Please couple a 750 W servo motor to the hollow input of a strain wave reducer. Two such drives go into each robot, so 300 a year.

Measure from the shaft's shoulder, which is 22 mm in diameter. The shaft beyond it is 19 mm thick and 26.5 mm long. Its key is 6 mm wide, stands 2.5 mm above the shaft and runs from 1.5 to 25 mm. The reducer's input ends in a flat face 5 mm from the shoulder, 54 mm across, with a 36 mm bore and six M4 threads on a 45 mm circle. The housing round all this is 70 mm wide. The motor's front face lies 6 mm behind the shoulder.

Motor and reducer each have their own bearings. Tolerances and heat may move one against the other by up to 1 mm along the axis, and that must not load either. Peak torque is 7.2 N m, top speed 6,000 rpm. The motor must draw out with the reducer left in place.

The hub is fixed to one side and free on the other. It is screwed to the reducer's input and slides on the motor's keyed shaft, which gives the axial freedom and lets the motor draw out.

Everything but the keyway and screw holes is round, so it is turned from C45, with the keyway broached. A 54 mm flange, 5 mm thick, fills the space between shoulder and input face and takes six M4 screws. Their heads stand 4 mm out toward the motor's face, 6 mm away, so 1 mm is left when the motor has moved 1 mm closer. A 35.96 mm spigot centres it in the 36 mm bore.

The 19 mm bore starts 1.5 mm from the end. Before it, a 23 mm relief lets the 22 mm shoulder come closer without touching, which covers the 1 mm of movement.

At 7.2 N m the key pushes with 7.2 / 0.0095 = 760 N. On 2.5 × 23.5 mm that is 13 MPa, low for steel. Over the keyway 5.7 mm of wall remains.

The model, in CadQuery:

```python
"""Input hub 32."""

import cadquery as cq

PLAY = 0.04
LEAD = 0.5
CLEAR = {3: 3.4, 4: 4.5, 5: 5.5, 6: 6.6, 10: 11, 12: 13.5}
HUB_FLOAT = 1.5  # between an input hub and the motor shaft's shoulder: motor and reducer each keep their own axial place

# gear
BORE = 36
IN_D, IN_PCD, IN_M = 54, 45, 4
HUB_FLANGE = 5

# motor
SHAFT, SHAFT_LEN, SHOULDER = 19, 35, 8.5
KEY, KEY_HIGH = 6, 2.5


def hub_profile():
    """Input hub. It is screwed to the wave generator, and slides on the motor's keyed shaft, on anti-fretting paste."""
    end, r, bore = SHAFT_LEN - SHOULDER, BORE / 2 - PLAY / 2, SHAFT / 2
    outside = [(IN_D / 2, 0), (IN_D / 2, HUB_FLANGE), (r, HUB_FLANGE), (r, end - LEAD), (r - LEAD, end)]
    inside = [(bore + 2 + LEAD, 0), (bore + 2, LEAD), (bore + 2, HUB_FLOAT), (bore + LEAD, HUB_FLOAT), (bore, HUB_FLOAT + LEAD), (bore, end)]
    return outside + inside[::-1]


def hub_drilled():
    return (
        cq.Workplane("XY", origin=(0, 0, -1))
        .polarArray(IN_PCD / 2, 30, 360, 6)
        .circle(CLEAR[IN_M] / 2)
        .extrude(HUB_FLANGE + 0.1 + 1)
    )


def keyway_top():
    return SHAFT / 2 + KEY_HIGH + 0.3


def keyway(length):
    return cq.Workplane("XY").box(keyway_top(), KEY, length, centered=(False, True, False))


def make_hub():
    return (
        cq.Workplane("XZ")
        .polyline(hub_profile())
        .close()
        .revolve(360, (0, 0), (0, 1))
        .cut(keyway(SHAFT_LEN))
        .cut(hub_drilled())
    )


result = make_hub()
```
